In the wafer handling bay of a machine, a floor of 2 mm sheet bridges a gap of 492 mm between two tubes of the base frame. This part holds up the sheet's middle and takes the screw that keeps its inner edge down.

- It runs from tube to tube on the machine's centreline, with its top flush with theirs. Both tubes are 80 high.
- The sheet laps the inner tube by only 4, because the sole of a press stand begins 5 in from that tube's edge.
- The sheet's screw, M5 × 10, goes in from above, 28 short of the inner tube's face.
- Load: a 20 kg tool case put down at mid-length, 200 N.
- The underside can't be reached once the machine stands on its feet.
- Wiped with isopropanol.
- Ten a year.

With a lap of 4 there is no room for a screw in the inner tube, so the floor's edge is held just in front of it. A 40 × 15 flat bar of 304, sawn 492 long and welded in between the tubes, does that and supports the sheet as well.

The M5 hole is drilled and tapped through the bar, 28 from its inner end, so no nut is needed underneath. Of the 10 long screw, 8 enters the bar and stays within its thickness.

Taken as a beam resting on its ends, the bar sees 200 × 492 / 4 = 24,600 N mm. Divided by 40 × 15² / 6 = 1,500 mm³, that is 16 MPa. It sags about 0.2, so the sheet stays level.

Flat bar needs only a saw cut and one hole. It has no hollow to collect dirt, and the stainless steel is passivated together with the frame.

CAD program (FreeCAD, mm):

```python
"""Handler floor bearer."""

import FreeCAD as App
import Part
from FreeCAD import Vector

LENGTH = 3100
CORNER = 176
SEAM = 4
SEAMS = (660, 1495, 2330)                       # between electrical, film, press and handler bays
TUBE = 50
WIDE_TUBE = 100
CROSS_Y = (SEAMS[0] - SEAM / 2, SEAMS[1], SEAMS[2] + SEAM / 2)
FLOOR_BEARER, HANDLER_FLOOR_SCREW_Y = (40, 15), 690


def floor_bearer(screw, *ends):
    """A flat bar between two members of the base, flush with their tops; the origin is its screw's place."""
    width, thickness = FLOOR_BEARER
    start, end = min(ends), max(ends)
    bar = Part.makeBox(width, end - start, thickness, Vector(-width / 2, start - screw, -thickness))
    hole = Part.makeCylinder(5 / 2, thickness + 2, Vector(0, 0, -thickness - 1))
    return bar.cut(hole)


result = floor_bearer(HANDLER_FLOOR_SCREW_Y, CORNER + TUBE, LENGTH - CROSS_Y[2] - WIDE_TUBE / 2)
Part.show(result)
```
